- Job: closes one side of a robotic thumb's end link over the drive inside.
- Datum: tip joint axis; z to the tip, y to the nail side; depths from the link's middle plane.
- Housing: meets at depth 5.7, with M1.6 threads at (y, z) = (13.9, 8.8) and (11.9, 42.5). The link's outside, which the cover continues, lies at depth 9, falls to 7.6 at z = 42 and rounds off toward the nail.
- Drive: side face at depth 5.7, M1.6 threads at (7.8, -2.6) and (8.1, 1.4). A key, 2 × 1.8 mm and centred at (4.3, 5.8), stands 1 mm proud and brings half of 0.55 N·m.
- Previous link: an 11.2 mm disc turns about the axis on this side.
- Soft pad: takes all the space in front of a line through (1.8, 18.8), (6.6, 28.7) and (9.1, 40.5).
- Nothing may catch on held objects.
- Dry rooms; 300 a year.

The cover carries little load, so it is 6061-T6, milled from plate: first the key's seat in the flat inner face, then the outside with the plate taped down.

It is 3.3 mm thick over most of its length. Four screws hold it, and all their heads are sunk so that nothing catches. The two into the drive bear on 1.75 mm of metal, and the one behind the motor on 0.5 mm, which lies flat on the housing. Its seat is at depth 6.2 because the outside rounds away beside it: on 1 mm of metal the head's nail-side edge would stand out 0.3 mm.

The last screw, near the tip, has a countersunk head, 3 mm across. Its top lies at depth 6.55, where a pan head on 0.5 mm of metal would reach 7.5. Over the housing's thread at (11.9, 42.5) the outside at the head's nail-side edge lies only at 5.85, so the head would stand out 0.7 mm. Hole and seat are therefore at (11.5, 38), where the outside at that edge lies at 7.2, and 0.9 mm of metal is left between the head's room and the pad. The housing's designer is asked to move the thread there too, with the 2.2 mm countersink at its mouth. This must be settled before the cover is made: over the thread's present place it has no hole, and the last screw couldn't be fitted.

The key sits in a seat 1.1 mm deep, which takes the torque off the screws. Round the axis the edge is cut to 5.8 mm radius and clears the turning disc by 0.2 mm. The front edge follows the pad's line. Two slots 1.7 mm wide vent the motor.

The part in CadQuery (millimetres):

```python
"""Thumb tip cover."""

import math
import cadquery as cq

THUMB_TIP_LEAN = 4  # the tip's motor leans toward the nail
CASE_FOOT = -7
GAP_HALF = 5.7  # the lands that a case is screwed by, and the cheeks that close on them
CASE_SCREWS = [(8, -2), (8, 2)]
CASE_KEY = (2.9, 4.9, CASE_FOOT)
KEY_SEAT = (0.6, 0.8, 6.8)
NOTCH_R = 5.8
HEAD_ROOM_D = 3.4
CLEAR_16 = 1.8
CLOSE_16 = 1.7  # ISO 273 fine
LONG_SEAT = 7.45
CROSS_SEAT = 6.2  # sinks the head behind the motor, where the outside rounds away
THUMB_TIP_ROWS = [(-9, 9, -6, 16.8, 5, 5, 5), (0, 9, -6, 16.7, 5, 5, 5), (6, 9, -5.5, 16.6, 5, 5, 5), (11, 9, -3.3, 16.4, 5, 5, 5), (18, 9, -1.5, 16.1, 5.5, 5, 5), (26, 8.8, -1.2, 15.7, 6.5, 5, 5),
                  (35, 8.5, -1.4, 15.2, 7, 5, 5.5), (42, 7.6, -0.2, 15, 7, 5, 6), (46, 5.9, 2.2, 14.5, 5.7, 4.5, 5), (48.6, 3.6, 5.3, 12.9, 3.5, 3, 3.3), (49.7, 0.9, 8.7, 10.5, 0.8, 0.8, 0.8)]
THUMB_TIP_SIDE = [(-8, 7), (-3.5, 4.6), (0, 0), (5, -1.6), (7.3, -6.35, 2.8), (12.1, -6, 4.8), (19, 3.2), (19, 55), (-8, 55)]
THUMB_TIP_PAD = [(-8, 16), (1.8, 18.8, 7), (6.6, 28.7, 20), (9.1, 40.5, 20), (11.8, 52), (-8, 52)]
THUMB_TIP_VENTS = [((5.5, 8.6), (5.4, 19.4)), ((9.5, 8.4), (9.1, 25.8))]
THUMB_TIP_SCREW = (13.9, 8.8)
NAIL_SCREW = (11.5, 38)  # far enough from the tip to sink its head
NAIL_SEAT = 6.25
NAIL_HEAD_D = 3
VENT_W = 1.7
COVER_DEPTH = 10


def side(x):
    """Workplane across x; its axes are y and z, and it extrudes toward +x."""
    return cq.Workplane("YZ", origin=(x, 0, 0))


def outline(plane, corners):
    """A closed wire through corners (a, b); a third number rounds that corner."""
    points = [cq.Vector(*c[:2]) for c in corners]
    for k, (p, c) in enumerate(zip(points, corners)):
        if len(c) == 2:
            turn = [p]
        else:
            a, b = (points[k - 1] - p).normalized(), (points[(k + 1) % len(points)] - p).normalized()
            half = math.acos(a.dot(b)) / 2
            run = c[2] / math.tan(half)
            turn = [p + a * run, p + (a + b).normalized() * (c[2] / math.sin(half) - c[2]), p + b * run]
        turn = [(v.x, v.y) for v in turn]
        plane = plane.lineTo(*turn[0]) if k else plane.moveTo(*turn[0])
        if len(turn) == 3:
            plane = plane.threePointArc(turn[1], turn[2])
    return plane.close()


def slots(plane, ends, width, depth):
    """Round-ended slots between pairs of arc centres."""
    tools = cq.Workplane("YZ")
    for (a0, b0), (a1, b1) in ends:
        length, angle = math.hypot(a1 - a0, b1 - b0), math.degrees(math.atan2(b1 - b0, a1 - a0))
        slot = plane.pushPoints([((a0 + a1) / 2, (b0 + b1) / 2)]).slot2D(length + width, width, angle)
        tools = tools.add(slot.extrude(depth, combine=False))
    return tools.combine()


def bores(x, centres, d, depth=COVER_DEPTH):
    """Flat-bottomed or through holes from a plane across x."""
    return side(x).pushPoints(centres).circle(d / 2).extrude(depth)


def section(z, half, y0, y1, nose, back_depth, back_width):
    """A link's outline at height z: four flats joined by quarter ellipses."""
    fit, pull = min(1, 0.985 * (y1 - y0) / (nose + back_depth)), 0.552
    corners = []
    for sx, y, wide, deep in ((1, y0, nose, nose), (1, y1, back_width, -back_depth), (-1, y1, back_width, -back_depth), (-1, y0, nose, nose)):
        tip = cq.Vector(sx * half, y, z)
        a, b = tip - cq.Vector(sx * min(wide, 0.985 * half), 0, 0), tip + cq.Vector(0, deep * fit, 0)
        corners.append([a, a + (tip - a) * pull, b + (tip - b) * pull, b][::1 if sx * deep > 0 else -1])
    edges = []
    for c, following in zip(corners, corners[1:] + corners[:1]):
        edges += [cq.Edge.makeBezier(c), cq.Edge.makeLine(c[-1], following[0])]
    return cq.Wire.assembleEdges(edges)


def even(rows, count=22):
    """Rows at even steps on curves that never overshoot the given ones."""
    steps = [math.hypot(b[0] - a[0], max(abs(v - u) for u, v in zip(a[1:4], b[1:4]))) for a, b in zip(rows, rows[1:])]
    rates = [[(v - u) / h for u, v in zip(a, b)] for a, b, h in zip(rows, rows[1:], steps)]
    slopes = [rates[0], *([2 * p * q / (p + q) if p * q > 0 else 0 for p, q in zip(a, b)] for a, b in zip(rates, rates[1:])), rates[-1]]
    out = []
    for i in range(count):
        s, k = i * sum(steps) / (count - 1), 0
        while k < len(steps) - 1 and s > steps[k]:
            s, k = s - steps[k], k + 1
        t, h = s / steps[k], steps[k]
        out.append([(1 + 2 * t) * (1 - t) ** 2 * a + t * (1 - t) ** 2 * h * p + t * t * (3 - 2 * t) * b + t * t * (t - 1) * h * q
                    for a, b, p, q in zip(rows[k], rows[k + 1], slopes[k], slopes[k + 1])])
    return out


def skin(rows):
    """The smooth solid through rows."""
    return cq.Workplane(obj=cq.Solid.makeLoft([section(*row) for row in even(rows)]))


def key_seat():
    """Room for a case's key, standing motor up; it runs out into the hinge's notch."""
    (y0, y1, z0), (overrun, corner, floor) = CASE_KEY, KEY_SEAT
    return (
        cq.Workplane("XY")
        .box(2 * floor, y1 - y0, overrun - z0, centered=(True, True, False))
        .edges("|X")
        .fillet(corner)
        .translate((0, (y0 + y1) / 2, 0))
    )


def leaned(points, angle):
    """Points (y, z) of a module that stands motor up and leans toward +y."""
    c, s = math.cos(math.radians(angle)), math.sin(math.radians(angle))
    return [(y * c + z * s, z * c - y * s) for y, z in points]


case_screws = leaned(CASE_SCREWS, THUMB_TIP_LEAN)
nail_cone = cq.Solid.makeCone(
    (NAIL_HEAD_D + 1) / 2,
    CLEAR_16 / 2,
    (NAIL_HEAD_D + 1 - CLEAR_16) / 2,
    cq.Vector(NAIL_SEAT + 0.5, *NAIL_SCREW),
    cq.Vector(-1, 0, 0),
)

result = (
    skin(THUMB_TIP_ROWS)
    .intersect(outline(side(GAP_HALF), THUMB_TIP_SIDE).extrude(COVER_DEPTH))
    .cut(bores(GAP_HALF, [(0, 0)], 2 * NOTCH_R))
    .cut(slots(side(GAP_HALF), THUMB_TIP_VENTS, VENT_W, COVER_DEPTH))
    .cut(outline(side(GAP_HALF), THUMB_TIP_PAD).extrude(COVER_DEPTH))
    # counterbored holes for the case's M1.6 screws
    .cut(bores(GAP_HALF, case_screws, CLOSE_16))
    .cut(bores(LONG_SEAT, case_screws, HEAD_ROOM_D))
    .cut(key_seat().rotate((0, 0, 0), (1, 0, 0), -THUMB_TIP_LEAN))
    .cut(bores(GAP_HALF, [THUMB_TIP_SCREW], CLEAR_16))
    .cut(bores(CROSS_SEAT, [THUMB_TIP_SCREW], HEAD_ROOM_D))
    # 90 degree seat for the nail's screw
    .cut(bores(NAIL_SEAT + 0.5, [NAIL_SCREW], NAIL_HEAD_D + 1, 3))
    .cut(cq.Workplane(obj=nail_cone))
)
```
